- Links a front and a rear lever of a mower's deck lift, so that both turn together.
- The levers' pins are 330 mm apart. Each carries a bought fork end with an M10 thread, 20 mm deep, whose mouth is 60 mm from the pin.
- The distance between the pins must adjust by a few millimetres, to level the deck, and then lock with M10 nuts 8.4 mm high.
- Force: 2,250 N at worst, in tension when the deck is lifted against a jam and in compression when it is pressed onto the ground.
- It lies in the open, in rain and cuttings.
- 600 pieces a year.

Tension is easy: 2,250 N on an M10 thread's 58 mm² is 39 MPa. Compression over 330 mm decides whether a plain rod will do. Even if it had only the thread's 8.2 mm core along its whole length, it would buckle at about 4.1 kN. So 10 mm bright bar in C45 serves, threaded directly to suit the fork ends.

The length is 330 − 2 × (60 − 18) = 246 mm, which puts 18 mm of each end into its fork and leaves 2 mm of the fork's thread free. Each end is threaded for 35 mm. Beyond the fork and the 8.4 mm nut, more than 8 mm of thread remain for adjustment.

The bar is faced, chamfered 1 mm and threaded on a lathe, and its diameter is left as drawn. Zinc plating protects it in the open.

The model, in build123d:

```python
"""Tie rod."""

from build123d import *

PIVOT_Y = (-360, -30)
CLEVIS_L = 60
CLEVIS_TAPPED = 18
TIE_ROD_D = 10
TIE_ROD_L = PIVOT_Y[1] - PIVOT_Y[0] - 2 * (CLEVIS_L - CLEVIS_TAPPED)


def outline(points, plane=Plane.XY):
    """A face through corners (u, v) or (u, v, radius)."""
    with BuildSketch(plane) as sketch:
        Polygon(*[p[:2] for p in points], align=None)
        for u, v, radius in (p for p in points if len(p) == 3):
            fillet(sketch.vertices().sort_by_distance((u, v, 0))[0], radius)
    return sketch.sketch


def turned(points, mode=Mode.ADD):
    """Revolves a half section (r, z) about z."""
    return revolve(outline(points, Plane.XZ), Axis.Z, mode=mode)


end, r = TIE_ROD_L / 2, TIE_ROD_D / 2
with BuildPart() as part:
    turned([(0, -end), (r - 1, -end), (r, 1 - end), (r, end - 1), (r - 1, end), (0, end)])

result = part.part
```
